A 2.7 kg touch monitor, 250 mm high with M4 threads on a 75 mm square, stands on an upright 45 mm steel tube whose slanted top ends behind the screen, 6 mm left of its middle as seen from the front, and this part joins the two. The screen lies face up, with its upper edge raised by 20 degrees from level. The part also keeps the emergency stop within reach above the screen: a hand-held pendant whose 41 x 35 mm body, with 8 mm corners, hangs through an opening while its 46 x 42 mm head rests on the rim, with its centre 152 mm above the screen's middle. People hit that button with up to 150 N, the plate shows from behind and is wiped daily, and 40 are made each year.

The blow on the stop button is the real load, since the monitor weighs only 27 N. I make one flat plate of 4 mm mild steel, 100 mm square behind the monitor, with a 64 mm wide tongue that runs up to 180 mm. Where the tongue starts, 150 N x 82 mm on 171 mm³ gives 72 MPa, a third of the yield. The tube's edge is the worst place: 150 N x 129 mm, on no more than the tube's 45 mm of width (120 mm³), gives 161 MPa, two thirds of the 235 MPa yield. In 3 mm it would be 287 MPa there, past the yield, and the button would feel springy.

The opening is 42 x 36 mm, 1 mm larger than the pendant's body and smaller than its head, so the pendant lifts out by hand and can't fall through. It begins 9 mm above the monitor's edge.

Four 4.5 mm holes take the M4 screws. Mild steel welds straight onto the tube's slanted end, and the plate is painted with it. Laser cutting makes the whole outline, with no bend.

The part in FreeCAD (millimetres):

```python
"""Monitor plate. VESA 75, with a tongue that holds the stop pendant."""

import math
import FreeCAD as App
import Part
from FreeCAD import Vector

VESA = 75
PENDANT_Y = 152
MONITOR_PLATE_T = 4
SIDES = (-1, 1)


def outline(*corners):
    """A polygon with rounded corners (u, v, radius)."""
    points, path = [Vector(c[0], c[1], 0) for c in corners], []
    for k, (corner, point) in enumerate(zip(corners, points)):
        a = (points[k - 1] - point).normalize()
        b = (points[(k + 1) % len(points)] - point).normalize()
        half = a.getAngle(b) / 2
        reach, rise = corner[2] / math.tan(half), corner[2] / math.sin(half) - corner[2]
        path.append((point + a * reach, point + (a + b).normalize() * rise, point + b * reach))
    edges = []
    for row, after in zip(path, path[1:] + path[:1]):
        edges.append(Part.Arc(*row).toShape())
        edges.append(Part.LineSegment(row[-1], after[0]).toShape())
    return Part.Face(Part.Wire(edges))


def mirrored(*half):
    """An outline that is symmetric about u = 0, from its right half."""
    return outline(*half, *[(-u, v, r) for u, v, r in reversed(half)])


def rect(u0, u1, v0, v1, r):
    return outline((u0, v0, r), (u1, v0, r), (u1, v1, r), (u0, v1, r))


def plan(face, z0, z1):
    """Extrudes an (x, y) face upward."""
    return face.translated(Vector(0, 0, z0)).extrude(Vector(0, 0, z1 - z0))


def four(a, b):
    return [(i * a, j * b) for j in SIDES for i in SIDES]


part = plan(mirrored((50, -50, 8), (50, 50, 8), (32, 70, 20), (32, PENDANT_Y + 28, 10)), -MONITOR_PLATE_T, 0)
part = part.cut(plan(rect(-21, 21, PENDANT_Y - 18, PENDANT_Y + 18, 8), -MONITOR_PLATE_T, 0))
for x, y in four(VESA / 2, VESA / 2):
    part = part.cut(Part.makeCylinder(4.5 / 2, MONITOR_PLATE_T, Vector(x, y, -MONITOR_PLATE_T)))

result = part
Part.show(result)
```
